A shelf inside a welding positioner's frame carries the tilt gearing, and it needs support from below: two braces per machine, 240 a year.

Take the corner between the wall's inner face and the shelf's underside as datum. The shelf is 20 mm thick, 296 wide, and reaches 347 mm out from the wall. A fillet weld of up to 8 mm leg runs along the corner. The wall's lower edge is 278 mm below the shelf.

The braces stand 55 mm either side of the shelf's centreline. Screws and washers under the shelf begin 86 mm from that line.

The gear teeth push the shelf up with as much as 23 kN, or down with 18 kN, 77 mm from the wall. With the 23 kN up comes a push of 19 kN along the wall. Both act at the mesh, 272 mm above the shelf's underside and 57 mm to one side of its centreline; the push runs away from that side, so both twist the shelf the same way. A 113 kg reducer with its motor sits about 250 mm out. Keep the shelf stiff, because its bending spoils the gear mesh. Indoor use, dusty.

Stiffness matters more than strength here, so I use the depth available: a triangular web 260 mm high and 330 mm long, which ends 18 mm above the wall's lower edge and 17 mm short of the shelf's.

The tooth force makes 23 × 0.077 = 1.8 kN m at the wall. The twist about the shelf's centreline is greater: 19 × 0.272 + 23 × 0.057 = 6.5 kN m. If the braces, 110 mm apart, took all of it, that would be 59 kN up on one and down on the other. With half of the 23 kN, the worse one carries about 71 kN. Of this, 15 kN comes from the pinion's torque: 28 kN along its pitch circle, of 60 mm radius, makes 28 × 0.06 = 1.7 kN m, which reaches the shelf through the reducer's feet, about 250 mm out. The other 56 kN acts 77 mm from the wall. Together they make 15 × 0.25 + 56 × 0.077 = 8.1 kN m at the wall, which is 66 MPa in bending and 24 MPa in shear over the 248 mm that meet the wall. In 12 mm S235 plate this is still a light load, and the plate welds well to wall and shelf.

Both tips are cut off to 30 mm, so that the welds end on solid metal and not on a thin point. The inner corner is cut back 12 mm each way to pass the 8 mm fillet.

The brace is a flat laser cutting with no holes. Standing 55 mm off the centreline, its face is at 61 mm, well clear of the washers at 86.

The model, in build123d:

```python
"""Shelf brace."""

from functools import cache
from build123d import *

BRACE_T = 12
BRACE_H = 260
BRACE_L = 330
BRACE_TIP = 30


def outline(points, radius=0, plane=Plane.XY):
    with BuildSketch(plane) as shape:
        with BuildLine():
            Polyline(*points, close=True)
        make_face()
        if radius:
            fillet(shape.vertices(), radius)
    return shape.sketch


@cache
def make_shelf_brace():
    with BuildPart() as brace:
        extrude(outline([(0, -BRACE_H), (BRACE_TIP, -BRACE_H), (BRACE_L, -BRACE_TIP), (BRACE_L, 0), (12, 0), (0, -12)]), BRACE_T)
    return brace.part


result = make_shelf_brace()
```
